This bar ties the two uprights of a workshop press together just above the floor and keeps them square.
- It fits between two facing steel plates, 515.5 mm apart, each 68 mm wide and standing from 5 to 45 mm above the floor. It is fixed to both.
- Each plate carries two M10 nuts on its inner face, 23.5 mm either side of the middle and 29 mm above the floor. A 16 mm ring spanner must go over them.
- The pressing force doesn't reach it, but people step on it: allow 1,000 N at mid-length.
- 4,000 a year, for damp garages.

A plain length of 35 × 35 × 4 mm angle does this, sawn to 515.5 mm. S235 welds readily to the plates and takes powder coat.

The nuts decide how it sits. Their corners come within 14.3 mm of the middle, so an angle centred with one leg flat would reach 17.5 mm and foul them. Set ridge up, like a roof, its flank passes 14 mm from each nut's centre, which leaves room for the spanner.

That way up it is weaker, so I check the step load. As a beam resting on its ends it sees 1,000 N × 515 mm / 4 = 129 N·m. With a modulus of about 870 mm³ that is 150 MPa, under the 235 MPa yield. It needs no holes and no machining.

CAD program (FreeCAD, mm):

```python
"""Spreader.

Drawn with its ridge on the X axis and its legs along +Y and +Z.
In the press it is turned ridge up, with the ridge 32.6 mm above the floor.
"""

import math

import FreeCAD as App
import Part
from FreeCAD import Vector

WIDTH = 534
POST_WEB = 4.5
SPREADER_ANGLE = 35
SPREADER_ROOT = 5
ANGLE_T = 4
END_T = 4.76
END_X = WIDTH / 2 - POST_WEB - END_T


def angle(leg, root):
    toe = root / 2

    def line(y1, z1, y2, z2):
        return Part.makeLine(Vector(0, y1, z1), Vector(0, y2, z2))

    def arc(y, z, radius, start, end):
        points = []
        for degrees in (start, (start + end) / 2, end):
            a = math.radians(degrees)
            points.append(Vector(0, y + radius * math.cos(a), z + radius * math.sin(a)))
        return Part.Arc(*points).toShape()

    return Part.Face(Part.Wire([
        line(0, 0, leg, 0),
        line(leg, 0, leg, ANGLE_T - toe),
        arc(leg - toe, ANGLE_T - toe, toe, 0, 90),
        line(leg - toe, ANGLE_T, ANGLE_T + root, ANGLE_T),
        arc(ANGLE_T + root, ANGLE_T + root, root, 270, 180),
        line(ANGLE_T, ANGLE_T + root, ANGLE_T, leg - toe),
        arc(ANGLE_T - toe, leg - toe, toe, 0, 90),
        line(ANGLE_T - toe, leg, 0, leg),
        line(0, leg, 0, 0),
    ]))


SPREADER_SECTION = angle(SPREADER_ANGLE, SPREADER_ROOT)

spreader = SPREADER_SECTION.translated(Vector(-END_X, 0, 0)).extrude(Vector(2 * END_X, 0, 0))

result = spreader
Part.show(result)
```
